When a heavy robot overruns its turn about the vertical axis, this part on the turning column must push a sliding finger on the base against its end stop, with up to 135 kN. It hangs under a ring at 275 mm above the floor, where M16 screws stand every 20° on a 440 mm circle, the first 10° to each side of the robot's front; inside it the ring has a skirt of 206.5 mm radius, below it a ledge, which begins at 246 mm radius, tops out at 250 mm, and fixed walls begin at 288 mm radius. The finger is 30 mm wide, reaches in to 251 mm radius, stands from 253 mm up, and can slide 66 mm to each side of the point opposite the robot's front. The column must turn 185° each way; 1,500 a year, in a hall with weld spatter and water spray.

Between ledge and ring there are 25 mm, so I cut the lug from 20 mm plate, which leaves 5 mm below it. The heads of its M16 screws hang 16 mm below it, lower than the ledge's top, but they reach only to 232 mm radius, 14 mm short of the ledge.

Its nose reaches 282 mm radius and overlaps the finger by 31 mm. The nose is 52 mm wide. Half of it and half of the finger make 41 mm, and the last 5° of turn add 24 mm at the nose's tip: 65 of the finger's 66.

At the stop the nose stands at an angle to the finger and bears on it near its tip, with a lever of about 30 mm to its root at 244 mm. That gives 135,000 x 30 / (20 x 52² / 6) = 449 MPa, far beyond mild steel, so the plate is tempered 42CrMo4.

Four of the ring's own screws, at ±10° and ±30°, hold it, and their spread takes the twist. The inner edge follows the skirt with about 1 mm of room. A flat outline needs only a laser, a drill for the 17.5 mm holes, and paint.

The model, in CadQuery:

```python
"""Stop lug. The origin lies on the column's turning axis, level with the lug's underside, 255 mm above the floor; z points up, and x, with the nose, to the robot's front."""

import math
import cadquery as cq


def polar(radius, angle):
    return radius * math.cos(math.radians(angle)), radius * math.sin(math.radians(angle))


CLEAR = {4: 4.5, 5: 5.5, 6: 6.6, 8: 9, 10: 11, 12: 13.5, 16: 17.5}  # ISO 273 medium

CASE_BOLT_SIZE, CASE_BOLT_CIRCLE = 16, 440
LUG_THICKNESS, LUG_REACH, LUG_NOSE, LUG_ANGLES = 20, 282, 52, (-30, -10, 10, 30)  # lug and finger stay elastic under the 135 kN at the finger's end stop
STOP_LUG = [(*polar(207.5, -37), 3), (*polar(243, -37), 10), (*polar(247, -18), 60), (244, -LUG_NOSE / 2, 10), (LUG_REACH, -LUG_NOSE / 2, 6), (LUG_REACH, LUG_NOSE / 2, 6),
            (244, LUG_NOSE / 2, 10), (*polar(247, 18), 60), (*polar(243, 37), 10), (*polar(207.5, 37), 3), (*polar(217.5, 17.5), 185), (*polar(217.5, -17.5), 185)]
LUG_HOLES = [polar(CASE_BOLT_CIRCLE / 2, angle) for angle in LUG_ANGLES]


def corners(points):
    """For each corner (u, v, radius): the start, middle and end of its arc."""
    found = []
    for k, (u, v, radius) in enumerate(points):
        here = cq.Vector(u, v)
        back, on = ((cq.Vector(*points[j % len(points)][:2]) - here).normalized() for j in (k - 1, k + 1))
        half = back.getAngle(on) / 2
        leg, rise = radius / math.tan(half), radius / math.sin(half) - radius
        found.append((here + back * leg, here + (back + on).normalized() * rise, here + on * leg))
    return found


def outline(points):
    """The closed wire through these corners."""
    (start, middle, end), *others = corners(points)
    wire = cq.Workplane("XY").moveTo(start.x, start.y).threePointArc((middle.x, middle.y), (end.x, end.y))
    for start, middle, end in others:
        wire = wire.lineTo(start.x, start.y).threePointArc((middle.x, middle.y), (end.x, end.y))
    return wire.close()


result = (
    outline(STOP_LUG)
    .extrude(LUG_THICKNESS)
    .faces(">Z")
    .workplane(origin=(0, 0, LUG_THICKNESS))
    .pushPoints(LUG_HOLES)
    .hole(CLEAR[CASE_BOLT_SIZE])
)
```
